Two AA cells (each up to 14.5 x 50.5 mm, 23 g) lie side by side in this part inside a handheld meter, and it must stay put any way up, even with the battery lid off. It rests on two shelves whose facing edges are 33.8 mm apart, between end stops 58.6 mm apart; measured from the shelves' tops, the fixed roof is 3.1 mm above at 24 mm from the centre line, the lid's tongues slide through from 1.75 mm up, out to 22.4 mm from the centre line, and an optical block lies 14 mm below. Bought contacts clip over end walls 1.5 mm thick and take 1 mm at a cell's plus end and at least 2.8 mm at its minus end; the yearly need is 3,000.

This is an open box hung by its rim, injection moulded in PC-ABS and parted under the flange. The body widens by 0.5° a side to 58 x 33.4 mm at the top, which leaves 0.2 mm to each shelf edge.

A flange 48.4 mm wide and 1.5 mm thick bears on 7.3 mm of each shelf. Near its edges, two rims rise 1.2 mm higher. They stop about 0.4 mm under the fixed roof, so the tray cannot fall out with the lid off, and they stand outside the path of the lid's tongues.

The walls are 1.5 mm, as the contacts need. The pocket is 54.75 mm long at its floor: the longest cell and both contacts take 54.3 mm, so the spring is never pressed quite flat. A low rib, 1.2 mm thick, parts the cells. At 14.4 mm high, the tray ends 12.9 mm below the shelves and clears the block.

The model, in OpenSCAD:

```openscad
// Battery tray. z = 0 is its underside; the shelves' tops, from which the brief measures, lie at z = 12.9.

$fn = 96;

TRAY = [58, 33.4, 14.4];
TRAY_WALL = 1.5;
TRAY_FLANGE = 48.4;

length = TRAY[0];
width = TRAY[1];
high = TRAY[2];
pocket = [length - 0.25 - 2 * TRAY_WALL, width - 0.25 - 2 * TRAY_WALL];

eps = 0.001;

// A thin rounded rectangle with one face at z, which lies above or below that face.
module slice(size, z, radius, above) {
    translate([0, 0, z])
        mirror([0, 0, above ? 0 : 1])
            linear_extrude(height = eps)
                offset(r = radius)
                    square([size[0] - 2 * radius, size[1] - 2 * radius], center = true);
}

// A rib, pad or pocket of these sizes at z = tip, which widens by its draft toward z = root.
module block(centre, size, tip, root, radius = 0, draft = 0.5) {
    grow = abs(root - tip) * tan(draft);
    translate([centre[0], centre[1], 0])
        hull() {
            slice(size, tip, radius, root > tip);
            slice([size[0] + 2 * grow, size[1] + 2 * grow], root, radius, tip > root);
        }
}

union() {
    difference() {
        union() {
            block([0, 0], [length - 0.25, width - 0.25], 0, high, radius = 2);
            block([0, 0], [length, TRAY_FLANGE], high, high - TRAY_WALL);
            for (side = [1, -1])  // rims that keep it down under the fixed roof
                block([0, side * (TRAY_FLANGE / 2 - 0.75)], [length - 9, 1.3], high + 1.2, high - 0.5);
        }
        block([0, 0], pocket, TRAY_WALL, high + 0.1, radius = 0.6);
    }
    block([0, 0], [36, 1.2], 7, 1);
}
```
